Behind the front panel of an indoor battery module, a DC breaker 45 mm high and 81 mm wide lies on its side on a short 35 mm hat rail, and something has to hold that rail to the panel. From the panel's rear face and the breaker's axis, the rail's back is 63.5 mm deep, with M4 screws 12.5 mm above and below the axis; the panel has M4 studs 32.5 mm above and below, and a cable post stands on top on an M3 clinch standoff 6 mm long, its foot 29 mm above the axis, 11.5 mm to the left and 40 mm deep. Cables enter the breaker at its left and right ends, where its clamps reach to 26.5 mm from the axis; the floor's lip lies 38.5 mm below the axis, a circuit board 87 mm deep, and the breaker may be pushed inwards with 100 N (assumed); 3,000 are needed a year.

The rail has to be held 63.5 mm behind the panel while both ends of the breaker stay open for cables. A hat-shaped strip does this: two feet on the panel, a wall above and one below the breaker, and a back that carries the rail. It is 1.5 mm DC01, laser-cut, bent and zinc-plated.

The walls are 46 mm apart, 0.5 mm a side more than the breaker. The strip is 40 mm wide, so it ends 6.5 mm short of the cable clamps on either side.

A 100 N push loads the back with 50 N at each screw, 11.25 mm from the wall's middle. Across the nut holes that is 50 × 11.25 / (34.6 × 1.5² / 6) = 43 MPa.

The feet reach 38 mm from the axis and clear the floor's lip by 0.5 mm. Their 4.5 mm holes leave the stud nuts on flat metal, clear of the bends. Clinch nuts in the back take the rail screws.

CAD program (OpenSCAD, mm):

```openscad
// Breaker bracket. A hat that carries the breaker's rail behind the panel.
// Drawn with the panel side on top: the origin is on the breaker's axis in the
// panel's rear face, +z points out of the front, and up in the module is +y.
// RAIL_Y and the 42 in BRACKET_MOUNT count from the panel's front face.

$fn = 96;

FRAME = 1.5;
PLATE = 2;
CLEAR_4 = 4.5;
CLINCH_3 = 4.2;  // shank
CLINCH_4 = 5.4;
RAIL_Y = 58;
DIN_RAIL = [35, 27, 7.5, 1];
DIN_SCREWS = [-12.5, 12.5];
BRACKET_W = 40;
BRACKET_IN = 46;
BRACKET_STUD = 32.5;
BRACKET_MOUNT = [-11.5, 42];
SIDES = [-1, 1];

t = FRAME;
y = (BRACKET_IN + t) / 2;
deep = RAIL_Y + DIN_RAIL[2] - PLATE;
foot = BRACKET_STUD + 5.5;
bend = 1.5 * t;  // centre line radius, for an inside radius of t
margin = 10;
eps = 0.01;

// The space above the sheet's centre line, grown by d, with its bends rounded.
module above(d) {
    offset(r = d - bend) offset(delta = bend - d)
        offset(r = bend + d) offset(delta = -bend)
            union() {
                translate([-y, -deep - t / 2])
                    square([2 * y, deep + t / 2 + margin]);
                translate([-foot - margin, -t / 2])
                    square([2 * (foot + margin), margin + t / 2]);
            }
}

// Hat-shaped sheet of thickness t, cut off at the ends of the feet.
module section() {
    intersection() {
        difference() {
            above(t / 2);
            above(-t / 2);
        }
        translate([-foot, -deep - t - 1])
            square([2 * foot, deep + t + 2]);
    }
}

// Hole down through a sheet whose top face is at z = 0.
module hole(d) {
    translate([0, 0, -t - eps])
        cylinder(d = d, h = t + 2 * eps);
}

module back(x, z, y) {
    translate([x, y, z]) rotate([-90, 0, 0]) children();
}

module bracket() {
    difference() {
        rotate([90, 0, 90])
            linear_extrude(height = BRACKET_W, center = true)
                section();
        for (s = SIDES)
            translate([0, s * BRACKET_STUD, 0]) hole(CLEAR_4);
        for (screw = DIN_SCREWS)
            translate([0, screw, -deep]) hole(CLINCH_4);
        back(BRACKET_MOUNT[0], PLATE - BRACKET_MOUNT[1], y + t / 2)
            hole(CLINCH_3);
    }
}

bracket();
```
